This side wall of a small outdoor robot's base carries two gearmotors inside; 1,600 are needed a year. Measured from the middle of its outside face, the output shafts are 92 mm to each side and 6 mm down. Each gearbox is 37 mm across with its middle 7 mm above the shaft, a 12 mm boss round the shaft, and six M3 threads on a 31 mm circle, two of them level with its middle, for 3 mm of screw. Floor and cover lie 28.5 mm below and above, with M3 screws at -100, 0 and 100 mm, 12 mm in. The end panels' inside faces are at ±133 mm, with one M3 screw each at mid height, also 12 mm in; their outer corners are at ±135 mm, 15 mm up and down, and slope back from there at 45°. A wheel puts up to 45 N on its shaft 42 mm outside the wall, 43 N sideways at 64 mm radius, and 1.77 N m at stall.

One piece has to hold two motors in line and give four neighbours something to screw to. I cut it from 2 mm 5052 aluminium by laser and fold all four edges inward, which needs no tool of its own.

The long flanges and end tabs are 22 mm deep and carry clinch nuts, since 2 mm of aluminium is too thin for a lasting M3 thread. The web's corners are cut at 45° to follow the end panels, with a 0.6 mm seam. The flanges stop short of the corners, so no two bends meet.

A 12.3 mm hole locates each gearbox by its boss, and six 3.4 mm holes take the screws. At stall each screw carries 1.77 N m / (6 x 15.5 mm) = 19 N. The narrowest bridge, between boss hole and screw hole, is 2.2 mm. With a 2 mm wall, an M3 x 5 screw enters the gearbox by exactly the 3 mm allowed.

The model, in FreeCAD:

```python
"""Side plate."""

import math
import FreeCAD as App
import Part
from FreeCAD import Vector

THICK = 2  # side plates and end panels
THIN = 1.5  # floor and cover
FLANGE = 22  # over the outside of the bend
M3_CLEAR = 3.4
M3_CLINCH = 4.2
BASE_L, BASE_W, BASE_H = 270, 200, 60
CLEARANCE = 40
BEVEL = 15
SEAM = 0.6  # between a side plate's edge and the end panel
MID_Z = CLEARANCE + BASE_H / 2
SIDE_H = BASE_H - 2 * THIN
SIDE_FLANGE_L, SIDE_TAB_H = 232, 22
BASE_SCREW_Y = 88
BASE_SCREW_X = (-100, 0, 100)
WHEELBASE = 184
TYRE_D = 128
AXLE_Z = TYRE_D / 2
MOTOR_PCD, MOTOR_SCREWS = 31, 6
SHAFT_OFFSET = 7
BOSS_HOLE = 12.3


def polar(radius, angle):
    a = math.radians(angle)
    return Vector(radius * math.cos(a), radius * math.sin(a), 0)


def flange(reach, facing, length, t, leg=FLANGE):
    """Bend and leg of a flange that stands up from a web; its outside lies `reach` from the middle, and the inside radius is t."""
    def point(x, z):
        return Vector(reach + x, -length / 2, z)

    c = math.sqrt(0.5)
    corners = [point(0, 2 * t), point(0, leg), point(-t, leg), point(-t, 2 * t)]
    section = Part.Wire([
        Part.Arc(point(-2 * t, 0), point(-2 * t + 2 * t * c, 2 * t - 2 * t * c), corners[0]).toShape(),
        Part.LineSegment(corners[0], corners[1]).toShape(),
        Part.LineSegment(corners[1], corners[2]).toShape(),
        Part.LineSegment(corners[2], corners[3]).toShape(),
        Part.Arc(corners[3], point(-2 * t + t * c, 2 * t - t * c), point(-2 * t, t)).toShape(),
        Part.LineSegment(point(-2 * t, t), point(-2 * t, 0)).toShape(),
    ])
    solid = Part.Face(section).extrude(Vector(0, length, 0))
    return solid.rotated(Vector(0, 0, 0), Vector(0, 0, 1), facing)


def side_web_corners():
    """A quarter of the side plate's web: it follows the end panel's slope and stops at the bends."""
    x, y = BASE_L / 2 - 3 * THICK, SIDE_H / 2 - 2 * THICK
    slope = BASE_L / 2 + BASE_H / 2 - BEVEL - (THICK + SEAM) * math.sqrt(2)
    return (x, slope - x), (slope - y, y)


def side_plate_holes():
    """Diameter, x and y of the holes for two gearmotors."""
    holes = []
    for x in (-WHEELBASE / 2, WHEELBASE / 2):
        holes.append((BOSS_HOLE, x, AXLE_Z - MID_Z))
        holes += [(M3_CLEAR, x + p.x, AXLE_Z - MID_Z + p.y) for p in motor_screw_places()]
    return holes


def motor_screw_places():
    return [Vector(0, SHAFT_OFFSET, 0) + polar(MOTOR_PCD / 2, k * 360 / MOTOR_SCREWS) for k in range(MOTOR_SCREWS)]


(x0, y0), (x1, y1) = side_web_corners()
outline = [(x0, y0), (x1, y1), (-x1, y1), (-x0, y0), (-x0, -y0), (-x1, -y1), (x1, -y1), (x0, -y0), (x0, y0)]
web = Part.Face(Part.makePolygon([Vector(x, y, 0) for x, y in outline])).extrude(Vector(0, 0, THICK))

flanges = [flange(SIDE_H / 2, facing, SIDE_FLANGE_L, THICK) for facing in (90, 270)]
flanges += [flange(BASE_L / 2 - THICK, facing, SIDE_TAB_H, THICK) for facing in (0, 180)]
plate = web.multiFuse(flanges).removeSplitter()

cutters = [Part.makeCylinder(d / 2, THICK + 2, Vector(x, y, -1)) for d, x, y in side_plate_holes()]
inset = BASE_W / 2 - BASE_SCREW_Y
for x in BASE_SCREW_X:
    cutters.append(Part.makeCylinder(M3_CLINCH / 2, BASE_H, Vector(x, -BASE_H / 2, inset), Vector(0, 1, 0)))
cutters.append(Part.makeCylinder(M3_CLINCH / 2, BASE_L, Vector(-BASE_L / 2, 0, inset), Vector(1, 0, 0)))

result = plate.cut(cutters)
Part.show(result)
```
